Design the paddle wheel that pushes and steers a solar pool robot; there is one on each side of the stern.
- Its axis lies 15 mm above the water. It turns both ways at up to 100 rpm, and stalls at 0.3 N m.
- A hub enters each end. The hubs' flat faces are 77 mm apart and 58 mm across. From each face a spigot, about 11 mm across and 11.5 long, reaches inward, and so does a rim, 54 to 58 mm across and 5 high, with eight slots 2.3 mm wide at 45° steps. Torque comes through the slots at one end. There the spigot is 10.8 mm across and slips into the wheel; the other is 11.1 mm and is pressed in. Beyond 7.5 mm from the face both taper, by 0.5 mm in diameter, to a chamfered tip.
- Behind its face each hub's dish is 2.5 mm thick.
- Other parts keep 50 mm away from the axis, and the wheel may be up to 85 mm long.
- Chlorine, salt, sun, twigs.
- 60,000 a year.

Eight slots in the hubs suggest eight blades, which then carry the torque directly. At 42 mm radius they dip 27 mm and keep 8 mm from the neighbours.

The wheel is injection moulded in polypropylene, which is tough and light. It must be a grade with UV stabiliser, since plain polypropylene turns brittle in the sun. All its features run along the axis, so two mould halves parted amidships are enough, without slides. Each blade's root thins from about 2.6 mm in the middle to 1.7 at the ends, which gives the draft and lets it slip into the slots.

At stall a twig may take 0.3 / 0.042 = 7 N at one blade's tip. Over 34 mm to the sleeve that is 0.24 N m. A twig at the blade's end bends only the nearest 30 mm or so of the root. Even if that were 1.7 mm thick throughout, it gives 240 / (30 × 1.7² / 6) = 17 MPa, and polypropylene yields at 25 MPa or more.

A web 1.8 mm thick ties the blades together amidships. The sleeve is cored from both ends almost to the middle, which keeps its wall thin, and the ends are recessed 3.5 mm for the hubs.

CAD program (CadQuery, mm):

```python
"""Stern wheel."""

import math
import cadquery as cq

PADDLE_L, PADDLE_R = 84, 42
BLADES = 8
END_NOTCH = 3.5
SLEEVE_D = 15.4
SEAT_D = 11
HUB_R = 29
GRIP_L = 7.5  # of a moulded seat or spigot that has no draft


def slope(degrees):
    return math.tan(math.radians(degrees))


def turned(corners):
    """The solid that a half section (x, radius) makes about the x axis."""
    return cq.Workplane("XY").polyline(corners).close().revolve(360, (0, 0, 0), (1, 0, 0))


def blade(radius, root, tip):
    """Two opposite blades in section."""
    return [(-radius, -tip / 2), (0, -root / 2), (radius, -tip / 2), (radius, tip / 2), (0, root / 2), (-radius, tip / 2)]


def wheel_end(end, depth):
    """The room for a hub's dish in the wheel's end, at x = end, and the seat for its spigot."""
    r = SEAT_D / 2
    dish_r = HUB_R + 1.2
    floor = end - END_NOTCH
    return turned(
        [
            (floor - depth, 0),
            (floor - depth, r - (depth - GRIP_L) * slope(1)),
            (floor - GRIP_L, r),
            (floor - 0.5, r),
            (floor, r + 0.5),
            (floor, dish_r - END_NOTCH * slope(3)),
            (end, dish_r),
            (end, 0),
        ]
    )


def make_stern_wheel():
    half = PADDLE_L / 2
    sleeve_r = (SLEEVE_D + 1) / 2
    sleeve_l = half - END_NOTCH
    web = 0.9  # a web amidships ties the blades together
    wheel = turned(
        [
            (0, 0),
            (0, HUB_R),
            (web, HUB_R - web * slope(3)),
            (web, sleeve_r - web * slope(1)),
            (sleeve_l, sleeve_r - sleeve_l * slope(1)),
            (sleeve_l, 0),
        ]
    )
    blades = (
        cq.Workplane("YZ")
        .polyline(blade(PADDLE_R, 2.6, 2.2))
        .close()
        .workplane(offset=half, origin=(0, 0, 0))
        .polyline(blade(PADDLE_R - 0.45, 1.7, 1.3))
        .close()
        .loft()
    )
    for turn in range(0, 180, 360 // BLADES):
        wheel = wheel.union(blades.rotate((0, 0, 0), (1, 0, 0), turn))
    wheel = wheel.cut(wheel_end(half, half - END_NOTCH - 1))
    return wheel.mirror("YZ", union=True)


result = make_stern_wheel()
```
